- Side member of a laser cutter's gantry; it carries a linear rail along its top. One left, one right: 100 a year.
- Datum: rear end and top face. The top lies 40 mm above two cross members, centred at 69 and 434 mm.
- Rail: 12 wide, from 19 to 419 mm, M3 screws every 25 mm on the top's centreline.
- Angle connectors: M5 in the side faces, 30 below the top, at 69 and 434.
- Drive holder on the inner face: M5 at 28 and 43, 10 below the top; on the left member also 30 below.
- Belt idler's holder: M5 in the top at 457.5 and in the inner face at 455.5, 10 below the top. Its front edge is at 463.5, and it slides forward up to 4 mm to tension the belt.
- Switch post, left outer face: M5 at 67 and 97, 10 below the top.
- Load: up to 32 N down, midway between the cross members.

The fixings lie in three rows: the top's centreline, and 10 and 30 mm below the top on the sides. A 20 x 40 slotted profile stood on edge has slots in exactly those places, and its height is the 40 mm given. The same piece serves left and right.

On edge it is also stiff. With 32 N in the middle of the 365 mm span it sags 32 x 365³ / (48 x 69,000 x 47,000) = 0.01 mm. Laid flat, the section has about a quarter of that stiffness.

The idler's holder must slide to tension its belt, which a slot allows and drilled holes would not. Its front edge at 463.5 plus 4 mm of slide comes to 467.5, so the length is 468.

The material is 6063-T6 aluminium, extruded and bought as bar. We saw it to length and do nothing else; the rail screws go into nuts in the top slot.

The part in CadQuery (millimetres):

```python
"""Y profile, along z: the front end is z = 0, the rear end z = 468 and the top face x = 20."""

import cadquery as cq

CELL = 20
PROFILE_CORNER = 1.5
PROFILE_BORE = 4.2
PROFILE_WALL = 1.5
PROFILE_FILLET = 0.4
SLOT_W, SLOT_LIP, SLOT_ROOM, SLOT_DEPTH = 6.2, 1.6, 12, 6.1
SLOT_FLOOR, SLOT_SIDE = 5.8, 3
SIDE_L = 468

cells = 2
length = SIDE_L
centres = [(k - (cells - 1) / 2) * CELL for k in range(cells)]

slot = [(SLOT_W / 2, 0), (SLOT_W / 2, -SLOT_LIP), (SLOT_ROOM / 2, -SLOT_LIP), (SLOT_ROOM / 2, -SLOT_SIDE), (SLOT_FLOOR / 2, -SLOT_DEPTH)]
slot += [(-a, d) for a, d in slot[::-1]]
neck = CELL / 2 - SLOT_ROOM / 2 - PROFILE_WALL
void = [(SLOT_DEPTH, SLOT_FLOOR / 2), (neck, SLOT_FLOOR / 2 + SLOT_DEPTH - neck), (neck, CELL / 2 - SLOT_LIP)]
void += [(-x, y) for x, y in void[::-1]]
void += [(-x, -y) for x, y in void]

groove = cq.Workplane("XY").polyline(slot).close().extrude(length)
grooves = [groove.translate((x, CELL / 2, 0)) for x in centres]
grooves.append(groove.translate((0, cells * CELL / 2, 0)).rotate((0, 0, 0), (0, 0, 1), -90))

bar = cq.Workplane("XY").box(cells * CELL, CELL, length, centered=(True, True, False))
for tool in grooves:
    bar = bar.cut(tool).cut(tool.rotate((0, 0, 0), (0, 0, 1), 180))
bar = bar.cut(cq.Workplane("XY").polyline(void).close().extrude(length))

corners = "(<X or >X) and (<Y or >Y)"
bar = bar.edges("|Z").edges(f"not ({corners})").fillet(PROFILE_FILLET)
bar = bar.edges("|Z").edges(corners).fillet(PROFILE_CORNER)

result = (
    bar.faces(">Z")
    .workplane(origin=(0, 0, length))
    .pushPoints([(x, 0) for x in centres])
    .hole(PROFILE_BORE)
)
```
